The curved side frames of a laboratory stand come off for transport. Each leg crosses a base rail, rests on it by a short upright tube, and runs on to a bolted foot further in. This piece joins the tube to the rail.

Positions are measured along the rail from its middle:
- The rail's top is flat and 40 mm wide.
- The tube covers 160 to 180 mm along the rail and the rail's full width. It is closed at its upper end and is coated in an oven.
- Two M6 bolts stand at 125 mm, 10 mm to either side of the rail's centreline. A spanner must reach their heads.
- The leg presses down with up to 440 N. When someone leans on the moving frame it can lift with 120 N.
- Dry indoor use; yearly need 120.

A flat plate does this: 79 x 40 x 5 mm, laser-cut from S235, so that it welds to the tube. It is as wide as the rail and runs from 105 to 184 mm, which leaves 4 mm beyond the tube for a weld.

The 6.6 mm bolt holes lie 35 mm from the tube's face, clear of the weld and with room for a spanner. A 6 mm hole under the tube lets hot air out during welding and coating.

Lift bends the plate at the bolt line: 120 N x 45 mm = 5.4 N m. Beside the two holes 26.8 mm of width is left in all, so the stress is 5400 / (26.8 x 5² / 6) = 48 MPa. The larger downward load goes straight into the rail.

The part in CadQuery (millimetres):

```python
"""Saddle plate."""

import cadquery as cq

BASE_TUBE = (40, 40)
LUG_T = 5
VENT_D = 4  # lets hot air out of closed tubes
CLEAR = {2: 2.4, 3: 3.4, 4: 4.5, 5: 5.5, 6: 6.6, 8: 9}  # clearance holes
ARM_Y = 170
SADDLE_Y, SADDLE_BOLT_Y, SADDLE_BOLT_PITCH = (105, 184), 125, 20
SIDES = (-1, 1)

plate = (
    cq.Workplane("XY")
    .center(sum(SADDLE_Y) / 2, 0)
    .rect(SADDLE_Y[1] - SADDLE_Y[0], BASE_TUBE[0])
    .extrude(LUG_T)
    .edges("|Z")
    .fillet(3)
    .faces(">Z")
    .workplane(origin=(0, 0, LUG_T))
    .pushPoints([(SADDLE_BOLT_Y, s * SADDLE_BOLT_PITCH / 2) for s in SIDES])
    .hole(CLEAR[6])
    .faces(">Z")
    .workplane(origin=(0, 0, LUG_T))
    .pushPoints([(ARM_Y, 0)])
    .hole(VENT_D + 2)
)

result = plate
```
